- Lever on the end of a torsion bar that resists a rover's roll.
- Origin: the bar's axis, at the flange of the bush beside which the lever sits.
- Bar: spring steel, 3.5 mm square. The lever must turn with it, and come off.
- Link: a ball end 10 mm wide on an M3 screw, 60 mm from the bar's axis; its middle lies 10 to 13 mm outboard of the flange.
- At full roll the bar is twisted by 15 degrees and returns 4.65 N m, either way.
- The lever swings about 15 degrees each way.
- Outdoors, dry.
- 240 a year.

The link pulls with 4,650/60 = 78 N. A flat lever does that, so it is cut by laser from 6.35 mm 6061 plate. With the ball screwed to its outer face, the ball's middle comes 11.35 mm out, within the range asked.

The boss is 12 mm wide, and the arm tapers to 7.2 mm at the tip, as the moment does. Beside the bar the bending stress is 78 x 58/(6.35 x 12²/6) = 30 MPa.

The square hole is the hardest-worked place. It is broached to 3.55 mm. With pressure rising toward the corners, 4.65 N m puts about 180 MPa on them, against a yield of 276. That is why the full plate thickness is kept at the boss.

An M3 thread from the edge into the square takes a set screw, which holds the lever on the bar and takes up the play. The ball's screw has a thread right through the plate.

The part in FreeCAD (millimetres):

```python
"""Sway arm. The bar's axis is z, and z = 0 is the middle of the plate, 3.175 outboard of the bush's flange."""

import math

import FreeCAD as App
import Part
from FreeCAD import Vector

LADDER_T = 6.35
ROLL_SQUARE = 3.55
ROLL_ARM_L = 60
ROLL_BOSS_D = 12
Y = Vector(0, 1, 0)
Z = Vector(0, 0, 1)


def outline(corners, z=0):
    """A face at height z through corners (u, v, radius), each one rounded."""
    points = [Vector(u, v, z) for u, v, radius in corners]
    arcs = []
    for i, (u, v, radius) in enumerate(corners):
        p = points[i]
        a = (points[i - 1] - p).normalize()
        b = (points[(i + 1) % len(points)] - p).normalize()
        half = a.getAngle(b) / 2
        setback = radius / math.tan(half)
        middle = p + (a + b).normalize() * (radius / math.sin(half) - radius)
        arcs.append((p + a * setback, middle, p + b * setback))
    edges = []
    for i, (start, middle, end) in enumerate(arcs):
        edges.append(Part.Arc(start, middle, end).toShape())
        edges.append(Part.LineSegment(end, arcs[(i + 1) % len(arcs)][0]).toShape())
    return Part.Face(Part.Wire(edges))


def hole(at, along, d, depth):
    return Part.makeCylinder(d / 2, depth, Vector(*at), along)


r = ROLL_BOSS_D / 2
arm = outline([(-r, -r, 4), (r, -r, 20), (ROLL_ARM_L + 4, -3.6, 3), (ROLL_ARM_L + 4, 3.6, 3), (r, r, 20), (-r, r, 4)], -LADDER_T / 2).extrude(Z * LADDER_T)
arm = arm.cut(Part.makeBox(ROLL_SQUARE, ROLL_SQUARE, LADDER_T, Vector(-ROLL_SQUARE / 2, -ROLL_SQUARE / 2, -LADDER_T / 2)))
arm = arm.cut(hole((0, 0, 0), Y, 3, r))
arm = arm.cut(hole((ROLL_ARM_L, 0, -LADDER_T / 2), Z, 3, LADDER_T))

result = arm
Part.show(result)
```
